A small gear motor drives the focus of a surveying telescope and needs a mount. Heights are from the sight line, lengths from the tilting axis toward the eyepiece. The mount stands on a cast wall whose top is at 17 mm, with two M2.5 threads at 42.5 mm, 38 mm apart. The motor's front face is at 22 mm and its shaft 26 mm high; it has a 4 mm pilot and two M1.6 threads 9 mm apart. Thrust along the shaft reaches 20 N. A moving nut comes as far as 18 mm, a balance ring starts at 50 mm, and a circuit board lies at 36 mm height. 3,000 instruments a year, one mount each.

Wall top and motor face are at right angles, so one bend in a strip does the job: 1.5 mm aluminium, cut by laser with all its holes, then folded with a 1.5 mm inside radius.

The foot is 46 mm wide and ends at 47 mm, 3 mm short of the balance ring. The upright lies between 20.5 and 22 mm, which leaves the nut 2.5 mm, and its top at 32 mm stays under the board. Above 24 mm it narrows to an 18 mm tongue with a 4.2 mm hole for the pilot.

The foot reaches forward from its screws, so I check its bending. 20 N acting 8 mm above it makes about 0.17 N m, and a section of 46 × 1.5 mm sees 10 MPa. The motor moves by roughly 0.03 mm, which the focus does not notice.

The model, in CadQuery:

```python
"""Motor bracket."""

import cadquery as cq

BOTH = (-1, 1)  # the two sides of the sight line, along x

BULKHEAD_Y, BULKHEAD_TOP, BRACKET_T, BRACKET_SCREW_X = 42.5, 17, 1.5, 19
BRACKET_HALF, BRACKET_END, BRACKET_TOP, BRACKET_BEND, BRACKET_TONGUE, BRACKET_SHOULDER = 23, 47, 32, 1.5, 9, 24
MOTOR_Y = 22
MOTOR_Z = 26
MOTOR_SCREW_X = 4.5

y, z, t = MOTOR_Y - BRACKET_T, BULKHEAD_TOP, BRACKET_T

# Bent sheet
bracket = (
    cq.Workplane("YZ")
    .moveTo(BRACKET_END, z)
    .lineTo(BRACKET_END, z + t)
    .lineTo(y + t + BRACKET_BEND, z + t)
    .tangentArcPoint((y + t, z + t + BRACKET_BEND), relative=False)
    .lineTo(y + t, BRACKET_TOP)
    .lineTo(y, BRACKET_TOP)
    .lineTo(y, z + t + BRACKET_BEND)
    .tangentArcPoint((y + t + BRACKET_BEND, z), relative=False)
    .close()
    .extrude(BRACKET_HALF, both=True)
)

# Shoulders beside the tongue
upright = cq.Workplane("XZ", origin=(0, y + t, 0))
shoulders = (
    upright.pushPoints([(s * (BRACKET_TONGUE + 30) / 2, (BRACKET_SHOULDER + 40) / 2) for s in BOTH])
    .rect(30 - BRACKET_TONGUE, 40 - BRACKET_SHOULDER)
    .extrude(t)
    .edges("|Y")
    .fillet(2)
)

# Bulkhead screws, motor boss and motor screws
bulkhead_holes = (
    cq.Workplane("XY", origin=(0, 0, z))
    .pushPoints([(s * BRACKET_SCREW_X, BULKHEAD_Y) for s in BOTH])
    .circle(2.9 / 2)
    .extrude(t)
)
motor_hole = upright.center(0, MOTOR_Z).circle(4.2 / 2).extrude(t)
motor_screws = (
    upright.pushPoints([(s * MOTOR_SCREW_X, MOTOR_Z) for s in BOTH])
    .circle(1.8 / 2)
    .extrude(t)
)

result = bracket.cut(shoulders).cut(bulkhead_holes).cut(motor_hole).cut(motor_screws)
```
